- A robot's arm hangs on one side of its shoulder motor. This part must catch it when a fall or a blocked motor tilts it, and stay clear in normal use.
- Datum: outer face of the torso's side plate, z = 0, on the motor's axis.
- Side plate: 1.2 mm thick; reamed 2.5 mm holes at x = ±13.5, y = 0; M2 threads at x = ±13.5, y = ±6.
- Motor's screws: the nearest two heads on the side plate are 4 mm across and 1.6 mm high, at x = ±5.5, y = 13.5 on the left arm and y = -13.5 on the right.
- Motor horn: 22 mm flange from z = 0.8 to 3.0, then 18 mm across up to z = 5.8. There the arm's sheet-metal yoke covers it, a strip 20 mm wide and 44 mm long with a 25 mm disc in its middle. Horn and yoke turn 270°.
- Parts can stray together by 0.34 mm along the axis and 0.25 mm across it.
- Tilting moment: up to 1.37 N m.
- 2,000 a year, unlubricated, indoors.

The only place to catch the arm is the groove between the horn's flange and the yoke. A ring with an inward lip fits there: the lip is 2 mm thick, from z = 3.4 to 5.4, with 0.4 mm to each neighbour. Its bore is 18.6 mm, 0.3 mm a side. Both gaps exceed what the parts can stray, so it runs free until the arm tilts.

Then the flange lifts against the lip on one side and the yoke presses on the other. About 21 mm apart, they share 1370 / 21 = 65 N each. The contact is dry and sliding, so I mould it in acetal.

Screws would leave the ring off centre by their clearance. Two 2.4 mm pegs go into the reamed holes instead: one centres, and the other has flats and only stops rotation, so hole spacing can't force the ring. A pad 33 x 18 mm and 3.4 mm thick spreads the load to four screws. Their heads, 1.6 mm high, end at z = 5.0, 0.8 mm under the yoke.

The motor's screws limit the ring's outside: their heads begin at 14.58 - 2 = 12.58 mm from the axis. A ring 25.2 mm across would reach 12.6 mm and touch them. So it measures 24.6 mm, which leaves a gap of 0.28 mm and a wall of 0.9 mm round the flange.

The part in FreeCAD (millimetres):

```python
"""Arm supporter. A ring that runs clear of the shoulder horn, and leads the arm's tilting moment into the frame in a stall or a fall; origin in the servo's middle"""

import math
import FreeCAD as App
import Part
from FreeCAD import Vector

SHEET = 1.2
DRAFT = 1
RIB_DRAFT = 0.6
CLEAR = 2.4
FACE = 15
HORN_D = 18
SHOULDER_FACE = 22
THRUST_D = 22
THRUST_TOP = 19.2
THRUST_PLAY, RADIAL_PLAY = 0.4, 0.3  # each more than spline, sheet, pilots and mouldings can stray together
SUPPORT_D, SUPPORT_PAD = 24.6, 3.4  # the ring's outside clears the heads of the servo's case screws
DOWEL_D = 2.4
SUPPORT_X, SUPPORT_Y, SUPPORT_EDGE = 13.5, 6, 3
SUPPORT_HOLES = [(x, y) for x in (-SUPPORT_X, SUPPORT_X) for y in (-SUPPORT_Y, SUPPORT_Y)]


def slope(angle):
    return math.tan(math.radians(angle))


def post(d, height, draft=RIB_DRAFT):
    """A drafted boss or core pin: d across at z = 0, wider toward its root above."""
    return Part.makeCone(d / 2, d / 2 + height * slope(draft), height)


def pad_outline(radius, z):
    """The pad's outline at height z, with its corners rounded about the support holes."""
    centres = [(SUPPORT_X, SUPPORT_Y), (-SUPPORT_X, SUPPORT_Y), (-SUPPORT_X, -SUPPORT_Y), (SUPPORT_X, -SUPPORT_Y)]
    arcs = [Part.makeCircle(radius, Vector(x, y, z), Vector(0, 0, 1), 90 * i, 90 * (i + 1))
            for i, (x, y) in enumerate(centres)]
    edges = []
    for arc, following in zip(arcs, arcs[1:] + arcs[:1]):
        edges += [arc, Part.makeLine(arc.valueAt(arc.LastParameter), following.valueAt(following.FirstParameter))]
    return Part.Wire(edges)


foot, lip_low, lip_top = FACE + SHEET, THRUST_TOP + THRUST_PLAY, SHOULDER_FACE - THRUST_PLAY
ring = Part.makeLoft([
    pad_outline(SUPPORT_EDGE, foot),
    pad_outline(SUPPORT_EDGE - SUPPORT_PAD * slope(DRAFT), foot + SUPPORT_PAD),
], True, True)
ring = ring.fuse(post(SUPPORT_D, lip_top - foot, -DRAFT).translated(Vector(0, 0, foot))).removeSplitter()
ring = ring.cut(post(THRUST_D + 2 * RADIAL_PLAY + 0.2, lip_low - foot, -DRAFT).translated(Vector(0, 0, foot)))
ring = ring.cut(Part.makeCylinder(HORN_D / 2 + RADIAL_PLAY, lip_top - foot + 2, Vector(0, 0, foot - 1)))
ring = ring.makeChamfer(0.3, [edge for edge in ring.Edges if isinstance(edge.Curve, Part.Circle)
                              and abs(edge.Curve.Radius - HORN_D / 2 - RADIAL_PLAY) < 0.1])

peg_height = SHEET + 0.3
pegs = []
for x in (-SUPPORT_X, SUPPORT_X):
    peg = Part.makeCylinder(DOWEL_D / 2, peg_height, Vector(x, 0, foot - peg_height))
    pegs.append(peg.makeChamfer(0.3, [e for e in peg.Edges if e.CenterOfMass.z < foot - peg_height + 0.01]))
for s in (-1, 1):  # one peg centres; the other has flats and only clocks
    corner = Vector(s * DOWEL_D / 2 - SUPPORT_X - 0.25, -DOWEL_D / 2, foot - 2 * SHEET)
    pegs[0] = pegs[0].cut(Part.makeBox(0.5, DOWEL_D, 2 * SHEET, corner))
ring = ring.multiFuse(pegs).removeSplitter()

for x, y in SUPPORT_HOLES:
    ring = ring.cut(post(CLEAR, SUPPORT_PAD).translated(Vector(x, y, foot)))

result = ring
Part.show(result)
```
